- Bearing housing at the tip of a 4.8 m arm. A tool hangs from it and turns endlessly. Every kilogram here has to be balanced, so it should be light.
- Datum: the lower face, z = 0, which seats a fixed brake disc with four M6 screws on a 95 mm circle.
- The arm's flange face is at z = 255: 150 mm across, six M8 clearance holes on a 128 mm circle, with a 95 mm recess, 6 mm deep, for centring.
- Two taper roller bearings, 80 mm outside, with cups located at z = 30.75 and 229.25; an 80 × 8 mm seal at each end, the upper one flush at z = 260.
- Load: 420 N m bending, 1.4 kN hanging.
- Greased through an M6 nipple.
- 60 a year.

Weight decides the material. In 6061-T6 the housing comes to about 2.3 kg, where steel would be about 6.7 kg. Nothing is welded to it, so aluminium costs no strength at a joint.

It is turned from hollow bar. The 70 mm bore between the bearing seats stays as delivered, and its ends form the shoulders for the cups. The seats are 79.96 mm, so the cups press in.

The ends are 110 mm across, to leave a wall round the seats and for the disc's M6 threads. Between them the body is waisted to 86 mm, an 8 mm wall. There 420 N m gives only about 12 MPa. Long tapers join waist and ends.

A 16 mm flange carries six M8 threads, so the screws go in from the arm's side. A 94.9 mm spigot, 5 mm high, centres it. The grease nipple sits in the waist, between the bearings.

CAD program (FreeCAD, mm):

```python
"""Swivel housing. Waisted between its bearings to lighten the arm"""

import math

import FreeCAD as App
import Part
from FreeCAD import Vector

PITCH = {5: 0.8, 6: 1, 8: 1.25, 10: 1.5, 12: 1.75, 16: 2, 20: 2.5}
BEARING_OD, BEARING_WIDTH = 80, 19.75  # ISO 355
SEAL = 8
LENGTH = 260
OD = 110
WAY = 70
WAIST = 86
WRIST_DISC_PCD = 95
DISC_SCREWS = 4
NIPPLE_TAP = 14
PILOT_H = 5
TOOL_FLANGE = 150
TOOL_FLANGE_T = 16
TOOL_PCD = 128
TOOL_SCREWS = 6
TOOL_PILOT = 95
X = Vector(1, 0, 0)
Z = Vector(0, 0, 1)


def polar(r, angle):
    return Vector(r * math.cos(math.radians(angle)), r * math.sin(math.radians(angle)), 0)


def half_section(*corners):
    """A face beside the z axis through (diameter, z) corners; a third number is the chamfer there."""
    spots, points = [Vector(c[0] / 2, 0, c[1]) for c in corners], []
    for k, (corner, spot) in enumerate(zip(corners, spots)):
        if len(corner) > 2:
            for other in (spots[k - 1], spots[(k + 1) % len(spots)]):
                points.append(spot + (other - spot).normalize() * corner[2])
        else:
            points.append(spot)
    return Part.Face(Part.makePolygon(points + points[:1]))


def turned(*corners):
    return half_section(*corners).revolve(Vector(0, 0, 0), Z, 360)


def bolt_circle(pcd, count):
    return [polar(pcd / 2, 360 * (k + 0.5) / count) for k in range(count)]


def drilled(d, depth, at, way):
    return Part.makeCylinder(d / 2, depth, at, way)


def tap_drill(d):
    core = d - PITCH[d]
    return round(core + 0.01, 1) if core <= 13 else round(core * 2) / 2


def tapped(d, depth, at):
    """A blind thread, drilled three pitches deeper."""
    core, floor = tap_drill(d), depth + 3 * PITCH[d]
    hole = turned((0, 0), (d, 0), (d, depth), (core, depth), (core, floor), (0, floor + 0.3 * core))
    return hole.translated(at)


cone_z = SEAL + 3
cup_z = cone_z + BEARING_WIDTH
seat_d = BEARING_OD - 0.04  # P7


def seats():
    """A housing's bore, from its far end back to z = 0."""
    return ((seat_d, LENGTH, 1), (seat_d, LENGTH - cup_z), (WAY, LENGTH - cup_z),
            (WAY, cup_z), (seat_d, cup_z), (seat_d, 0, 1))


def grease_way(body):
    """Through the wall between the bearings, for an M6 nipple"""
    mouth, wall = Vector(WAIST / 2, 0, LENGTH / 2), (WAIST - WAY) / 2
    body = body.cut(drilled(6, min(wall + 1, NIPPLE_TAP), mouth, -X))
    return body.cut(drilled(tap_drill(6), wall + 1, mouth, -X))


foot = LENGTH - PILOT_H
housing = turned((OD, 0, 1), (OD, 25), (WAIST, 55), (WAIST, foot - 55), (OD, foot - 25),
                 (OD, foot - TOOL_FLANGE_T, 2), (TOOL_FLANGE, foot - TOOL_FLANGE_T, 1), (TOOL_FLANGE, foot, 1),
                 (TOOL_PILOT - 0.1, foot), (TOOL_PILOT - 0.1, LENGTH, 1), *seats())
for spot in bolt_circle(TOOL_PCD, TOOL_SCREWS):
    housing = housing.cut(drilled(8, LENGTH, spot, Z))
for spot in bolt_circle(WRIST_DISC_PCD, DISC_SCREWS):
    housing = housing.cut(tapped(6, 13, spot))
housing = grease_way(housing)

result = housing
Part.show(result)
```
